The open outer face of a mower's drive wheel needs a cover that keeps grass out and looks finished, goes on by hand, and can be taken off again when the tyre is off. Heights are measured outward from the wheel's middle. The drum's rim and hub stand at 22.8, the face round the hub at 19.5. Six bosses on a radius of 69, the first 12° from a window, end at 17, with tapered holes about Ø6 at the mouth. The drum's rim is 75.1 in radius inside and has two opposite windows, 9 wide, whose outer edge is at 13; the tyre covers them from outside. The tyre has a ledge at 23.5, inside a lip of radius 85.5. Expect sun, wet grass and knocks against kerbs; 100,000 a year.

It is a visible part in the sun, so I mould it in ASA with an even 2.2 mm wall. The outside is Ø170, which drops inside the tyre's lip with 0.5 mm all round and stays 0.5 mm off the ledge.

Three hollow pegs locate it. Their shoulders land on every second boss at 17 mm and their noses enter the holes, so kerb knocks go into the drum and not into the clips. Two hooks hold it. Their barbs reach 0.7 mm behind the windows' edges; over about 11 mm of free length, 2 mm thick, that strains the ASA by about 1.7 % as they snap in. With the tyre off, the barbs can be pushed back through the windows.

A flat disc this wide would drum and flex. A five-armed star sunk 6.5 mm below the 33 mm crown stiffens it, and its sloping sides leave the mould easily. Two slides form the backs of the barbs. The peg at 252° stands under the sloping end of an arm. Cut off along that slope alone, its inner side would stop up to 1.6 mm short of the star's floor and leave an undercut wedge that can't leave the mould. So that side of the peg runs up to 25 mm, into the floor, whose underside is at 24.3 mm.

CAD program (CadQuery, mm):

```python
"""Wheel cap."""

import math
import cadquery as cq

WHEEL_CAP_R, WHEEL_CAP_Z = 85, (25.5, 33)
STAR = [(49.5, 91), (74.5, 96.5), (74.5, 117.5)]  # radius and angle of one arm's corners
STAR_FLOOR, STAR_SLOPE = 26.5, 6
COVER_SCREWS = (69, 6)
RIM_WINDOW, HOOK_R, HOOK_BARB = (9, -11, 13), 74.6, 1.2  # width and ends of the two windows that take the tyre's keys and the cap's hooks


def polar(radius, angle):
    return radius * math.cos(math.radians(angle)), radius * math.sin(math.radians(angle))


def lean(height, angle):
    return height * math.tan(math.radians(angle))


def turned(profile, at=(0, 0)):
    """A solid of revolution about an upright axis, from (radius, z) corners."""
    return cq.Workplane("XZ", origin=(*at, 0)).polyline(profile).close().revolve(360, (0, 0, 0), (0, 1, 0))


def post(at, root, tip, d, draft=0.75):
    """An upright round post, d across at its tip and wider at its root."""
    return turned([(0, root), (d / 2 + lean(abs(tip - root), draft), root), (d / 2, tip), (0, tip)], at)


def above_wall(body, at, depth):
    """A block that stands on the plane lying depth inside a sculpted wall, at its highest point over at."""
    solid = body.val()
    line = cq.Edge.makeLine(cq.Vector(*at, 0), cq.Vector(*at, 50))
    point = max(line.intersect(solid).Vertices(), key=lambda v: v.Z)
    normal = min(solid.Faces(), key=point.distance).normalAt(point.Center())
    normal = normal * math.copysign(1, normal.z)
    plane = cq.Plane(origin=point.Center() - normal * depth, normal=normal)
    return cq.Workplane(plane).rect(40, 40).extrude(20)


def star(shrink, z):
    """The wheel cap's five-armed star, shrunk all round."""
    corners = [cq.Vector(*polar(r, a + 72 * k), 0) for k in range(5) for r, a in STAR]
    inward = [cq.Vector(0, 0, 1).cross((b - a).normalized()) for a, b in zip(corners, corners[1:] + corners[:1])]
    points = [p + (a + b) * (shrink / (1 + a.dot(b))) for p, a, b in zip(corners, inward[-1:] + inward, inward)]
    face = cq.Face.makeFromWires(cq.Wire.makePolygon(points, close=True))
    return face.fillet2D(2.5, face.Vertices()).outerWire().translate(cq.Vector(0, 0, z))


def wheel_cap_body(wall):
    rim, crown = WHEEL_CAP_Z
    dome = (
        cq.Workplane("XZ")
        .moveTo(0, crown - wall)
        .lineTo(45, crown - wall)
        .tangentArcPoint((WHEEL_CAP_R - 0.2 - wall, rim + 2 - wall), relative=False)
        .lineTo(WHEEL_CAP_R - wall, rim - 1.5 - wall)
        .lineTo(0, rim - 1.5 - wall)
        .close()
        .revolve(360, (0, 0, 0), (0, 1, 0))
    )
    recess = cq.Solid.makeLoft(
        [
            star(STAR_SLOPE - wall * 0.45, STAR_FLOOR - wall),
            star(-1 - wall * 0.45, crown + 0.5 - wall),
        ],
        True,
    )
    hub = post((0, 0), STAR_FLOOR - wall - 0.2, STAR_FLOOR + 3.5 - wall, 46 - wall, 35)
    return dome.cut(cq.Workplane(obj=recess)).union(hub)


def cap_hook(body, side):
    """It clicks into a window of the rim, through which it is pushed back once the tyre is lifted."""
    catch, barb, under = RIM_WINDOW[2] - 0.1, HOOK_R + HOOK_BARB, WHEEL_CAP_Z[0] - 1.5
    outline = [(HOOK_R - 2.1, 32), (barb + 0.1, 32), (barb, under), (HOOK_R, under), (HOOK_R, catch), (barb, catch), (barb - 0.05, catch - 1), (HOOK_R - 0.3, catch - 5), (HOOK_R - 1.7, catch - 5)]
    tip, root = 6.6 / 2, 6.6 / 2 + lean(33 - (catch - 6), 0.75)
    flanks = (
        cq.Workplane("YZ", origin=(side * HOOK_R, 0, 0))
        .polyline([(-tip, catch - 6), (tip, catch - 6), (root, 33), (-root, 33)])
        .close()
        .extrude(5, both=True)
    )
    return (
        cq.Workplane("XZ")
        .polyline([(side * x, z) for x, z in outline])
        .close()
        .extrude(5, both=True)
        .intersect(flanks)
        .cut(above_wall(body, (side * HOOK_R, 0), 1.3))
    )


body = wheel_cap_body(0)
cap = body.cut(wheel_cap_body(2.2))

for at in [polar(COVER_SCREWS[0], 12 + 120 * k) for k in range(3)]:
    # A peg is cut off inside the wall, but never below the star's floor, so that no gap is left under an arm's sloping end
    spare = (
        cq.Workplane("XY", origin=(*at, STAR_FLOOR - 1.5))
        .rect(12, 12)
        .extrude(40 - (STAR_FLOOR - 1.5))
        .intersect(above_wall(body, at, 1.3))
    )
    peg = turned([(1.5, 34), (3.85, 34), (3.6, 17), (2.8, 17), (2.7, 13.5), (2.4, 13), (1.75, 13)], at)
    cap = cap.union(peg.cut(spare))

for side in (-1, 1):
    cap = cap.union(cap_hook(body, side))

result = cap
```
